The outer side of a toy's flexible jaw needs a stiff root, which swings on the end of a handle arm.

**Interfaces**, from the first axle at (0, 0):
- a second axle at (24, 0), which is the pivot; both are cross axles, 4.7 mm over the arm tips;
- soft strips above and below grip both axles; their faces are 8.2 mm apart;
- on the pivot, the handle arm's end lies in the same layer. It is round, 3.7 mm in radius, and takes the upper half of the height;
- spare grid holes between the axles and one at (0, 8), for the child's own additions.

**Load and motion:** the arm pushes at the pivot with 10 N, up to 24° off the line of the axles. It swings through 30°.

**Use:** one shape serves the left and right jaws. 40,000 a year.

The lever has to stiffen 24 mm of soft strip and share its pivot with another piece in one layer. I make it an L-shaped ABS beam, 7.4 mm wide and 7.8 mm thick, with four round holes on the long leg and one more on the short leg. The soft strips hold the axles, so the 4.9 mm holes can run free.

At the pivot only the lower 3.8 mm is left. The step stands 4 mm from the hole's centre, so the arm's 3.7 mm end swings past with 0.3 mm to spare. Turned over, the same lever fits the other jaw.

The sideways part of the push is 10 × sin 24° = 4.1 N. Over 24 mm that is 98 N·mm, about 2 MPa at a hole. The thinned end sees little more than 1 MPa of direct stress from the 10 N push. The mould halves meet round the lower face, where the drafted sides are widest, and the lap opens upward, so it needs no slide.

The part in build123d (millimetres):

```python
"""Root lever."""

import math
from build123d import *

pitch = 8
thick = 7.8                         # of a strip or beam
width = 7.4                         # of a beam
hole_d = 4.9
play = 0.2                          # of every running fit; it comes off the shaft
counter_d, counter_depth = 6.2, 0.8
axle_d = hole_d - play
axle_arm = 1.8
axle_root_r = 0.4
snug_d, snug_l = axle_d - 0.06, 2   # across the two arms that a rigid cross hole grips, and the length of its land
slip = 0.1                          # beside the arms in a rigid cross hole, and over the two that it leaves free
draft = 0.6
edge_r = 0.3
thin = thick / 2
pocket_l, pocket_w, pocket_depth, pocket_r = 6, 5.4, 2.8, 0.25
pocket_ring_d = 8.1                 # the rim round a counterbore is thicker, so that a pocket has no waist
crook_r = 1.5
leg_pitches = 3                     # the lever's long leg
lap_h, lap_reach = thin - play / 2, pitch / 2       # lever and arm meet in a half lap, so that both turn on one axle


def step_to(point, heading, length=pitch):
    return point[0] + length * math.cos(math.radians(heading)), point[1] + length * math.sin(math.radians(heading))


def heading_of(a, b):
    return math.degrees(math.atan2(b[1] - a[1], b[0] - a[0]))


def midway(a, b):
    return Location(((a[0] + b[0]) / 2, (a[1] + b[1]) / 2), heading_of(a, b))


def holes(count, start=(0, 0), heading=0):
    return [step_to(start, heading, k * pitch) for k in range(count)]


leg = holes(leg_pitches + 1)
corner_legs = [leg, holes(2, heading=90)]


def cross_section(across, arm, root_r):
    with BuildSketch() as section:
        Rectangle(2 * across, arm)
        Rectangle(arm, 2 * across)
        fillet(section.vertices().sort_by_distance((0, 0, 0))[:4], root_r)
        Circle(across / 2, mode=Mode.INTERSECT)
    return section.sketch


def seat_section():
    """It grips the arms along y and leaves those along x free, so that its wall springs oval and is not stretched."""
    gripping = cross_section(snug_d, axle_arm + slip, axle_root_r)
    with BuildSketch() as section:
        Circle((axle_d + slip) / 2)
        Rectangle(2 * axle_d, axle_arm + slip, mode=Mode.INTERSECT)
        add(gripping)
    return section.sketch


def pocket_pair(length, breadth, rim_d=0):
    """What two drafted pockets take away, one from each face of a beam. Between two holes they leave a rim round each."""
    with BuildPart() as cores:
        with BuildSketch() as section:
            Rectangle(length, breadth)
            if rim_d:
                with GridLocations(pitch, 0, 2, 1):
                    Circle(rim_d / 2, mode=Mode.SUBTRACT)
            fillet(section.vertices(), pocket_r)
        extrude(amount=pocket_depth, taper=draft)
        mirror(about=Plane.XY.offset(thick / 2))
    return cores.part


cross_seat = seat_section()
cross_mouth = cross_section(axle_d + play, axle_arm + play, axle_root_r)
pockets = pocket_pair(pocket_l, pocket_w, pocket_ring_d)


def round_bore(height=thick):
    """What a round hole takes away, centred on z = 0 and drafted both ways. In a piece of full thickness it has a counterbore at each end."""
    radius, end, slope = hole_d / 2, height / 2, math.tan(math.radians(draft))
    floor = end - counter_depth if height == thick else end
    counterbore = [(counter_d / 2, floor), (counter_d / 2 + counter_depth * slope, end)] if height == thick else []
    half = [(radius, 0), (radius + floor * slope, floor), *counterbore, (0, end)]
    with BuildPart() as bore:
        with BuildSketch(Plane.XZ):
            Polygon(*dict.fromkeys([*((r, -z) for r, z in half[::-1]), *half]), align=None)
        revolve(axis=Axis.Z)
    return bore.part


def cross_bore(height=thick):
    """What a cross hole takes away from a rigid piece, centred on z = 0. It is drafted both ways from its land."""
    levels = (-height / 2, cross_mouth), (-snug_l / 2, cross_seat), (snug_l / 2, cross_seat), (height / 2, cross_mouth)
    with BuildPart() as bore:
        loft([Pos(Z=z) * section for z, section in levels], ruled=True)
    return bore.part


def rims(part):
    """The edges of a piece's bottom and top."""
    groups = part.edges().group_by(Axis.Z)
    return groups[0] + groups[-1]


def beam_cores(legs, crosses, height=thick, lap=None):
    """The holes along a beam's rows, and the pockets between them. crosses gives the angle of each hole that is a cross hole.
    At the hole lap, which ends the first row, only the lower half of the beam is left."""
    bore, keyed = round_bore(height), cross_bore(height)
    with BuildPart() as cores:
        for place in dict.fromkeys(p for places in legs for p in places):
            with Locations(Location((*place, height / 2), crosses.get(place, 0))):
                add(keyed if place in crosses else bore)
        if height == thick:
            with Locations(*(midway(a, b) for places in legs for a, b in zip(places, places[1:]) if lap not in (a, b))):
                add(pockets)
        if lap:
            with BuildSketch(Plane.XY.offset(lap_h)):
                with Locations(lap):
                    Rectangle(2 * lap_reach, 2 * width)
            extrude(amount=height, taper=-draft)
    return cores.part


legs = corner_legs
crosses = None
height = thick
lap = leg[-1]

cores = beam_cores(legs, crosses or {}, height, lap)
with BuildPart() as part:
    with BuildSketch() as outline:
        for places in legs:
            with Locations(midway(places[0], places[-1])):
                SlotCenterToCenter(math.dist(places[0], places[-1]), width)
        line_ends = [v for e in outline.edges().filter_by(GeomType.LINE) for v in e.vertices()]
        if crooks := [v for v in outline.vertices() if line_ends.count(v) == 2]:
            fillet(crooks, crook_r)
    extrude(amount=height, taper=draft)
    fillet(rims(part), edge_r)
    add(cores, mode=Mode.SUBTRACT)

result = part.part
```
